- Backs up a circuit board under a processor, between the board and a 1 mm steel chassis wall.
- Gap from wall to board: 3 mm. The board has live solder points, so 0.5 mm of it is kept for insulation.
- Four posts of 4.2 mm diameter rise from the wall through the gap, at ±45 and ±25 mm from the processor's centre.
- Load: a heat sink presses 225 N on the processor, spread by a 70 x 52 mm socket at the centre. The posts pull the wall toward the board with 56 N each.
- Room in the plane: 126 x 84 mm about the centre.
- Two per server: 100,000 a year.

The socket pushes down in the middle while the posts pull the wall up at the corners, so this plate is a short beam. Steel gives the most stiffness in the height, and I use all 2.5 mm that the insulation leaves.

At 104 x 64 it reaches past all four posts. Ignoring the wall's help, the moment at the middle is 112.5 x (45 - 17.5) ≈ 3,100 Nmm. The section modulus is 64 x 2.5² / 6 ≈ 67 mm³, so the stress is about 46 MPa, low for mild steel. The middle sags about 0.15 mm. The 1 mm wall alone, over the same width, would bend 2.5³ ≈ 16 times as far.

Flat galvanised sheet is enough: the plate is blanked and pierced in one stroke, then tumbled to take off burrs that could cut the insulation. The 4.4 holes clear the posts.

The model, in CadQuery:

```python
"""Bolster. Steel plate that takes the sink's load off the board. Its insulator is a separate piece, with the same outline and holes in 0.5 mm film."""

import cadquery as cq

BOLSTER = 2.5
SINK_HOLES = [(u, v) for u in (-45, 45) for v in (-25, 25)]

t = BOLSTER

bolster = (
    cq.Workplane("XY")
    .rect(104, 64)
    .extrude(t)
    .edges("|Z")
    .fillet(4)
    .cut(cq.Workplane("XY").pushPoints(SINK_HOLES).circle(4.4 / 2).extrude(t))
)

result = bolster
```
